At up to 23,300 rpm, this crown of a quadcopter's outrunner motor carries the magnet ring and drives the propeller. Heights count from the motor's mounting face: a 5.03 mm shaft is pressed in against its collar at 22.2 mm; a steel ring, 34 mm outside, ends at 22 mm and has a 32.4 mm seat above 19.4 mm; fourteen magnets, each 18° wide and up to 31.4 mm across, end at 19.7 mm and must be evenly spaced; the propeller sits at 26.5 mm. The hot winding reaches 21.2 mm and needs air, the rotor can sink by 0.3 mm, torque peaks at 0.33 N m, and 8,000 bells a year have to be light.

Speed asks for low mass and true running, so the bell is turned from 7075 aluminium. The shaft bore and the spigot for the steel ring are cut in one chucking, which keeps the magnets concentric with the shaft. The spigot is 32.46 mm, a press fit of 0.06 mm.

The underside lies at 22.2 mm. That is 1 mm above the winding, and still 0.7 mm when the rotor sinks.

The crown is milled away to five pairs of spokes, each 1 mm wide, so that air reaches the winding. At a radius of 15 mm, 0.33 N m is 22 N, or 2.2 N a spoke. The spokes deepen from about 1.5 mm at the rim to 3.6 mm at the hub.

Under the lip, fourteen notches of 18.4° leave teeth 2 mm high. They space the magnets during gluing, so no jig is needed. The propeller seats on a raised face 12 mm across.

CAD program (CadQuery, mm):

```python
"""Motor bell."""

import math
import cadquery as cq

WINDOW_R = 1.1  # corners of the routed windows
LEAD_IN = 0.3
STATOR_D = 28
STATOR_Z = 7.2
POLES = 14
MAGNET_H = 12.5
MAGNET_ARC = 18
BELL_D = 34
RING_TOP = 22
RING_BORE, RING_SEAT_D = 31.4, 32.4  # 1.3 of iron behind the magnets carries their flux at 1.75 T; the wider seat takes the bell
LIP_Z, LIP_BORE, BELL_UNDER = STATOR_Z + MAGNET_H, 29.2, 22.2
TOOTH_H, TOOTH_D, NOTCH_ARC = 2, RING_BORE - 0.1, MAGNET_ARC + 0.4  # the bell's teeth stand between the magnets and space them
WINDOW_D, WINDOW_Z, RIM_INSIDE_D = 30.4, 22, 30.6
RIM_TOP, RIM_CHAMFER, PROP_SEAT_Z, PROP_SEAT_D, PROP_SEAT_STEP = 23.7, 0.6, 26.5, 12, 0.7
SPOKE_PAIRS, SPOKE_W, SPOKE_GAP = 5, 1, 4.2
SEAT_CLEARANCE = 0.002  # the slots stop just short of the round prop seat
RING_PRESS = 0.06
SHAFT_D = 5


def section(points):
    """A half section (radius, z) to revolve about z."""
    return cq.Workplane("XZ").polyline(points).close()


def bell_windows():
    """The slot between a pair of spokes, and the wedge between two pairs."""
    inner, outer, half = PROP_SEAT_D / 2 + SEAT_CLEARANCE, WINDOW_D / 2, math.radians(180 / SPOKE_PAIRS)
    height = PROP_SEAT_Z - WINDOW_Z
    slot = (
        cq.Workplane("XY", origin=(inner, 0, WINDOW_Z))
        .box(outer - 0.1 - inner, SPOKE_GAP, height, centered=(False, True, False))
        .edges("|Z")
        .fillet(WINDOW_R)
    )
    apex = (SPOKE_GAP / 2 + SPOKE_W) / math.sin(half)
    corner = half - math.asin((SPOKE_GAP / 2 + SPOKE_W) / outer)
    x, y = outer * math.cos(corner), outer * math.sin(corner)
    wedge = (
        cq.Workplane("XY", origin=(0, 0, WINDOW_Z))
        .moveTo(apex, 0)
        .lineTo(x, -y)
        .threePointArc((outer, 0), (x, y))
        .close()
        .extrude(height)
        .edges("|Z")
        .fillet(WINDOW_R)
    )
    return slot, wedge.rotate((0, 0, 0), (0, 0, 1), 180 / SPOKE_PAIRS)


bore, spigot, rim, teeth = SHAFT_D / 2, (RING_SEAT_D + RING_PRESS) / 2, BELL_D / 2, LIP_Z - TOOTH_H
notch = section([(STATOR_D / 2, teeth), (rim, teeth), (rim, LIP_Z), (STATOR_D / 2, LIP_Z)]).revolve(NOTCH_ARC, (0, 0, 0), (0, 1, 0))
bell = section([
    (bore + LEAD_IN, BELL_UNDER), (LIP_BORE / 2, BELL_UNDER), (LIP_BORE / 2, teeth), (TOOTH_D / 2 - LEAD_IN, teeth), (TOOTH_D / 2, teeth + LEAD_IN), (TOOTH_D / 2, LIP_Z),
    (spigot - LEAD_IN, LIP_Z), (spigot, LIP_Z + LEAD_IN), (spigot, RING_TOP), (rim - LEAD_IN, RING_TOP), (rim, RING_TOP + LEAD_IN),
    (rim, RIM_TOP - RIM_CHAMFER), (rim - RIM_CHAMFER, RIM_TOP), (RIM_INSIDE_D / 2, RIM_TOP), (PROP_SEAT_D / 2, PROP_SEAT_Z - PROP_SEAT_STEP), (PROP_SEAT_D / 2, PROP_SEAT_Z),
    (bore, PROP_SEAT_Z), (bore, BELL_UNDER + LEAD_IN),
]).revolve(360, (0, 0, 0), (0, 1, 0))
for k in range(POLES):
    bell = bell.cut(notch.rotate((0, 0, 0), (0, 0, 1), (MAGNET_ARC - NOTCH_ARC) / 2 + k * 360 / POLES))
for window in bell_windows():
    for k in range(SPOKE_PAIRS):
        bell = bell.cut(window.rotate((0, 0, 0), (0, 0, 1), k * 360 / SPOKE_PAIRS))

result = bell
```
